The base carries a six-axis robot arm on its stand; 300 are needed a year. Take the mounting face as z = 0, axis 1 as the z axis and x forward. The stand has M20 threads at (215, ±280), (280, ±215) and (−280, ±230) and 16 mm dowels at (272, ±150). A reducer bears at z = 200, with a 370 mm pilot 30 deep, sixteen M12 screws on a 410 circle and an 8 mm dowel at (0, 205). Its grease must stay above a 75 mm cable tube's seal, 95 × 10. A connector panel of 266 × 190 closes the back, and the leads run from it up the tube. Their first clamp hangs at (−195, 0, 80) on two M6 screws 72 apart, with an earth lug on a third beside it. A 30 mm stop pin hangs from the turret down to z = 282 on a radius of 250; it must be caught just beyond ±165° and can push with 125 kN. Axis 2 adds 11,900 N m of tilt. The 660 kg arm is hoisted by this piece. IP54.

The shape is hollow, with a grease room above and a cable room below, so it is sand cast on one core. Ductile iron is chosen for the stop: the estimate at the block's root is 330 MPa, still to be tested, and grey iron would crack there.

A flared cone with walls of about 15 mm leads the tilt from the reducer's seat into a foot 630 mm across and 32 thick. A 13 mm floor under the reducer closes the grease room and holds the tube's seal. The box behind has a 220 × 150 window for the connectors. On its front stands the stop block, 84 mm wide and up to z = 302, so it overlaps the pin by 20 mm. Against the bare pin it stops the arm at about 167°.

A recess underneath takes a sealed cover. Four bosses on the foot have M20 threads for eye bolts. The casting is stress relieved before milling, and the reducer's seat is bored last, so that it stays round.

The model, in CadQuery:

```python
"""Base."""

import math
import cadquery as cq

DRAFT = 1.5  # of the castings, degrees
STOCK = 3  # machining stock on the castings
PRINT = 30  # a core stands so far out of its casting
LEAD_IN = 0.8  # chamfer at the mouth of a seat
PITCH = {4: 0.7, 6: 1, 12: 1.75}
CLEARANCE = {20: 22}
DRILL_POINT = 140
PORT_THREAD = 15  # depth of a grease port's thread
DOWELS = {8: 20}  # length by diameter; a dowel stands out by its diameter


def facing(way, x=0, y=0, z=0):
    """The plane through a point that looks one way."""
    axes = {"-x": ((0, 1, 0), (-1, 0, 0)), "+z": ((1, 0, 0), (0, 0, 1)), "-z": ((1, 0, 0), (0, 0, -1))}
    return cq.Plane((x, y, z), *axes[way])


def polar(radius, angle):
    return radius * math.cos(math.radians(angle)), radius * math.sin(math.radians(angle))


def circle_of(count, diameter, start=0):
    return [polar(diameter / 2, start + 360 * k / count) for k in range(count)]


def corners(x, y):
    return [(x, y), (-x, y), (-x, -y), (x, -y)]


def from_behind(points):
    """A pattern as the mating face sees it."""
    return [(x, -y) for x, y in points]


def tap_drill(size):
    return round(size - PITCH[size] + 0.01, 1)


def turned(outline, plane, points=((0, 0),)):
    """Round pieces of one outline (radius, height), at points of a plane."""
    piece = cq.Workplane("XZ").polyline(outline).close().revolve(360, (0, 0, 0), (0, 1, 0)).val()
    return cq.Workplane(plane).pushPoints(points).eachpoint(lambda loc: piece.moved(loc), True)


def seat(plane, steps):
    """Bores, each (diameter, depth), with a chamfer at each mouth."""
    outline, top = [(0, 0)], 0
    for diameter, depth in steps:
        outline += [(diameter / 2 + LEAD_IN, -top), (diameter / 2, -top - LEAD_IN), (diameter / 2, -depth)]
        top = depth
    return turned([*outline, (0, -top)], plane)


def blind_holes(plane, points, size, depth, drill, drill_depth):
    """A blind hole is drilled past its thread or its reamed length."""
    radius, core = size / 2, drill / 2
    tip = drill_depth + core / math.tan(math.radians(DRILL_POINT / 2))
    return turned([(0, 0), (radius, 0), (radius, -depth), (core, -depth), (core, -drill_depth), (0, -tip)], plane, points)


def tapped(plane, points, size, depth):
    return blind_holes(plane, points, size, depth, tap_drill(size), depth + 3 * PITCH[size])


def port(point, way, depth):
    """A tapped hole M10 x 1 for a taper plug."""
    # a dimple, the thread, and a passage beyond it
    outline = [(0, 4), (14, 4), (5, -5), (5, -PORT_THREAD), (4.5, -PORT_THREAD), (4.5, -depth), (0, -depth)]
    return turned(outline, cq.Plane(point, normal=way))


def rounded(length, width, radius):
    return cq.Sketch().rect(length, width).vertices().fillet(radius)


def flared(plane, length, width, radius, height, draft):
    """A rounded rectangle that widens along the plane's normal."""
    spread = height * math.tan(math.radians(draft))
    end = rounded(length + 2 * spread, width + 2 * spread, radius + spread)
    return (
        cq.Workplane(plane)
        .placeSketch(rounded(length, width, radius), end.moved(cq.Location(cq.Vector(0, 0, height))))
        .loft(ruled=True)
    )


REDUCER_PILOT, REDUCER_SCREW, REDUCER_DOWEL = 370, 12, 8
CASE_HOLES, CASE_DOWEL = circle_of(16, 410, 11.25), polar(205, 90)
AXIS_1 = facing("+z", z=200)  # where the reducer's case bears
FOOT_HALF, FOOT_LOBE, FOOT_CORNER, FOOT_WAIST, FOOT_THICK = 315, 135, 250, 298, 32
CONE_FOOT, CONE_WAIST, CONE_TOP, BASE_WALL = 285, 246, 225, 15  # three radii, and the wall's thickness
BOX_BACK, BOX_FRONT, BOX_HALF, BOX_CHAMFER, BOX_LOW, BOX_HIGH, BRIDGE_HIGH = -480, -250, 182, 38, 225, 255, 150
BOX_FLOOR = BASE_WALL - STOCK
WINDOW = (220, 150, 20)  # in the box's back: width, height, corner
BASE_STOP = (-232, 54, 84, 302)
FOOT_BOLTS = [(215, 280), (280, 215), (280, -215), (215, -280), (-280, -230), (-280, 230)]
FOOT_DOWELS = [(272, 150), (272, -150)]
EYES = [(146, -287), (-225, -272)]  # the far side is tapped alike; the robot is hoisted only on four eyes, with a spreader
EYE_BOSS, EYE_SEAT, FOOT_RIM = 26, 36, (12, 3)  # radius and height of their bosses; width and height of the rim round the foot
FOOT_SEAT = FOOT_THICK - 1.5
BASE_MOUTH = CONE_FOOT - 2 * BASE_WALL  # radius of the opening underneath
GREASE_FLOOR, GREASE_FLOOR_UNDER, SEAL_BOSS = 160, 147, (60, 142)  # closes the grease room under reducer 1; radius and underside of its seal's boss
SEAL_1 = (75, 95, 10)
BASE_RIB, BASE_RIB_SIZE = facing("-z", -195, 0, 80), (24, 150)  # hangs under that floor, for the first clamp and an earth lug
BOTTOM_RECESS = (548, 6)
BOTTOM_SCREWS = circle_of(16, 528, 11.25)
BASE_BACK = facing("-x", BOX_BACK, 0, 112)
BASE_BOTTOM = facing("-z", z=BOTTOM_RECESS[1])
CLAMP_HOLES = 36
BASE_EARTH = (0, 62)
PLATE_SCREWS = [*corners(124, 86), *corners(42, 86), (124, 0), (-124, 0)]
GREASE_ROOM_DEPTH = AXIS_1.origin.z - GREASE_FLOOR


def foot_outline(inset=0):
    side = [(FOOT_CORNER, -FOOT_HALF), (FOOT_HALF, -FOOT_CORNER), (FOOT_HALF, -FOOT_LOBE - 20), (FOOT_WAIST, -FOOT_LOBE + 25), (FOOT_WAIST, FOOT_LOBE - 25), (FOOT_HALF, FOOT_LOBE + 20)]
    points = side + [(-y, x) for x, y in side] + [(-x, -y) for x, y in side] + [(y, -x) for x, y in side]
    foot = cq.Wire.makePolygon([cq.Vector(x, y, 0) for x, y in points], close=True)
    foot = foot.fillet2D(24, foot.Vertices())
    return cq.Sketch().face(foot.offset2D(-inset)[0] if inset else foot)


def box_outline(inset=0):
    back, half = BOX_BACK - 2 * STOCK + 1.3 * inset, BOX_HALF - inset
    points = [(BOX_FRONT - inset, -half), (BOX_FRONT - inset, half), (back + BOX_CHAMFER, half), (back, half - BOX_CHAMFER), (back, BOX_CHAMFER - half), (back + BOX_CHAMFER, -half)]
    return cq.Sketch().polygon([*points, points[0]]).vertices().fillet(14)


def box_roof(drop=0):
    """All above the box's sloping top."""
    return (
        cq.Workplane("XZ")
        .polyline([(BOX_BACK - 20, BOX_LOW - drop), (BOX_FRONT + 10, BOX_HIGH - drop), (BOX_FRONT + 10, 400), (BOX_BACK - 20, 400)])
        .close()
        .extrude(2 * BOX_HALF, both=True)
    )


def base_form():
    top, floor, bore = AXIS_1.origin.z, GREASE_FLOOR + STOCK, REDUCER_PILOT / 2 - STOCK
    box = (
        cq.Workplane("XY", origin=(0, 0, -STOCK))
        .placeSketch(box_outline())
        .extrude(BOX_HIGH + 20, taper=1)
        .cut(box_roof())
        .faces(">Z").edges().fillet(7)
    )
    bridge = (  # joins the box to the cone
        cq.Workplane("XY", origin=(BOX_FRONT + 30, 0, -STOCK))
        .rect(140, 2 * BOX_HALF - 8)
        .extrude(BRIDGE_HIGH, taper=DRAFT)
        .faces(">Z").edges("|X").fillet(10)
    )

    # a buttress on the box's front
    front, length, width, height = BASE_STOP
    stop = (
        flared(facing("-z", front - length / 2, 0, height), length, width, 5, height - BRIDGE_HIGH + 10, 1.1)
        .faces(">Z").edges().fillet(3)
    )
    drop = top - BRIDGE_HIGH
    spread = 2 * drop * math.tan(math.radians(DRAFT))
    joint = (  # joins it to the cone
        cq.Workplane(facing("-z", front, 0, top - 2 * STOCK))
        .rect(length / 2, width)
        .workplane(offset=drop)
        .rect(length / 2 + spread, width + spread)
        .loft(ruled=True)
    )

    foot = (
        cq.Workplane("XY", origin=(0, 0, -STOCK))
        .placeSketch(foot_outline())
        .extrude(FOOT_THICK + FOOT_RIM[1] + STOCK, taper=3)
        .faces(">Z").edges().fillet(4)
    )
    rim_width, rim_height = FOOT_RIM[0], FOOT_RIM[1] + 1
    rim_end = foot_outline(rim_width - rim_height * math.tan(math.radians(30)))
    inside_rim = (
        cq.Workplane("XY", origin=(0, 0, FOOT_THICK))
        .placeSketch(foot_outline(rim_width), rim_end.moved(cq.Location(cq.Vector(0, 0, rim_height))))
        .loft(ruled=True)
    )
    boss = cq.Solid.makeCone(EYE_BOSS, EYE_BOSS - 2, EYE_SEAT + 2 * STOCK)
    bosses = (
        cq.Workplane("XY", origin=(0, 0, -STOCK))
        .pushPoints(EYES + from_behind(EYES))
        .eachpoint(lambda loc: boss.moved(loc), True)
    )
    cone = (  # the flared cone
        cq.Workplane("XZ")
        .moveTo(CONE_FOOT + 3, FOOT_THICK - 4)
        .threePointArc((CONE_WAIST, top / 2 + 5), (CONE_TOP, top + STOCK))
        .lineTo(bore, top + STOCK)
        .lineTo(bore - 1, floor + 4)
        .lineTo(bore - 5, floor)
        .lineTo(0, floor)
        .lineTo(0, FOOT_THICK - 4)
        .close()
        .revolve(360, (0, 0, 0), (0, 1, 0))
    )
    return foot.cut(inside_rim).union(bosses).union(cone).union(box).union(bridge).union(stop.union(joint))


def base_room():
    floor, bore, (boss, under) = GREASE_FLOOR + STOCK, SEAL_1[0] / 2 - 1, SEAL_BOSS
    box = (
        cq.Workplane("XY", origin=(0, 0, BOX_FLOOR))
        .placeSketch(box_outline(BASE_WALL + STOCK))
        .extrude(BOX_HIGH, taper=1)
        .cut(box_roof(BASE_WALL))
        .faces("<Z or >Z").edges().fillet(6)
    )
    points = [(0, -STOCK - PRINT), (BASE_MOUTH - 3, -STOCK - PRINT), (BASE_MOUTH, -STOCK), (BASE_MOUTH, FOOT_THICK + 14), (CONE_WAIST - BASE_WALL, AXIS_1.origin.z / 2), (CONE_TOP - 7, GREASE_FLOOR_UNDER),
              (boss + 10, GREASE_FLOOR_UNDER), (boss, under), (bore, under), (bore, floor), (bore - 3, floor + PRINT), (0, floor + PRINT)]
    hollow = (
        cq.Sketch()
        .polygon([*points, points[0]])
        .vertices(cq.selectors.BoxSelector((2 * boss, FOOT_THICK, -1), (400, 400, 1)))
        .fillet(15)
    )
    cable_way = (  # the cables' way from the box
        cq.Workplane("YZ", origin=(BOX_FRONT - 50, 0, BRIDGE_HIGH / 2 - 2))
        .placeSketch(rounded(2 * BOX_HALF - 70, BRIDGE_HIGH - 44, 20))
        .extrude(150)
    )
    window = (
        cq.Workplane(facing("-x", BOX_BACK + 40, 0, BASE_BACK.origin.z))
        .placeSketch(rounded(*WINDOW))
        .extrude(40 + PRINT)
    )
    buttress = (  # hollows the buttress
        cq.Workplane("XY", origin=(BOX_FRONT - 20, 0, BRIDGE_HIGH / 2))
        .placeSketch(rounded(40, BASE_STOP[2] - 2 * BASE_WALL, 8))
        .extrude(BOX_LOW - BRIDGE_HIGH / 2)
    )
    rib_low = BASE_RIB.origin.z
    rib = flared(facing("+z", BASE_RIB.origin.x, 0, rib_low - STOCK), *BASE_RIB_SIZE, 8, GREASE_FLOOR - rib_low, DRAFT)
    return (
        cq.Workplane("XY")
        .add(cq.Workplane("XZ").placeSketch(hollow).revolve(360, (0, 0, 0), (0, 1, 0)).val())
        .union(box)
        .union(cable_way)
        .union(window)
        .union(buttress)
        .cut(rib)
    )


base = base_form().cut(base_room())

# underside
eyes = EYES + from_behind(EYES)
base = (
    base
    .cut(cq.Workplane(facing("-z")).rect(1200, 1200).extrude(2 * STOCK))
    .cut(cq.Workplane("XY").pushPoints(FOOT_BOLTS).circle(CLEARANCE[20] / 2).extrude(FOOT_THICK + 1))
    .cut(cq.Workplane("XY").pushPoints(FOOT_DOWELS).circle(16 / 2).extrude(FOOT_THICK + 1))
    .cut(cq.Workplane("XY").pushPoints(eyes).circle(20 / 2).extrude(EYE_SEAT))
    .cut(seat(facing("-z"), [BOTTOM_RECESS]))
    .cut(tapped(BASE_BOTTOM, BOTTOM_SCREWS, 4, 8))
    .cut(cq.Workplane(BASE_RIB).placeSketch(rounded(BASE_RIB_SIZE[0] + 10, BASE_RIB_SIZE[1] + 10, 12)).extrude(2 * STOCK))
    .cut(tapped(BASE_RIB, [(0, -CLAMP_HOLES), (0, CLAMP_HOLES), BASE_EARTH], 6, 11))
)

# topside
dowel_depth = DOWELS[REDUCER_DOWEL] - REDUCER_DOWEL
base = (
    base
    .cut(cq.Workplane(AXIS_1).circle(CONE_TOP + 2).extrude(2 * STOCK))
    .cut(seat(AXIS_1, [(REDUCER_PILOT, GREASE_ROOM_DEPTH), (SEAL_1[1], GREASE_ROOM_DEPTH + SEAL_1[2]), (SEAL_1[0] + 5, AXIS_1.origin.z - SEAL_BOSS[1] + 1)]))
    .cut(tapped(AXIS_1, CASE_HOLES, REDUCER_SCREW, 2 * REDUCER_SCREW + 3))
    .cut(blind_holes(AXIS_1, [CASE_DOWEL], REDUCER_DOWEL, dowel_depth, REDUCER_DOWEL - 0.2, dowel_depth + 3))
    .cut(cq.Workplane("XY", origin=(0, 0, FOOT_SEAT)).pushPoints(FOOT_BOLTS).circle(34 / 2).extrude(2 * STOCK))
    .cut(cq.Workplane("XY", origin=(0, 0, EYE_SEAT)).pushPoints(eyes).circle(EYE_BOSS).extrude(2 * STOCK))
)

# rear, and the grease port
base = (
    base
    .cut(cq.Workplane(BASE_BACK).rect(2 * BOX_HALF, 300).extrude(20))
    .cut(tapped(BASE_BACK, PLATE_SCREWS, 6, 11))
    .cut(port((*polar(231, -4), GREASE_FLOOR + 5), (*polar(1, -4), 0), 52))  # the grease of axis 1 goes in on the turret, down through the reducer, and out here
)

result = base
```
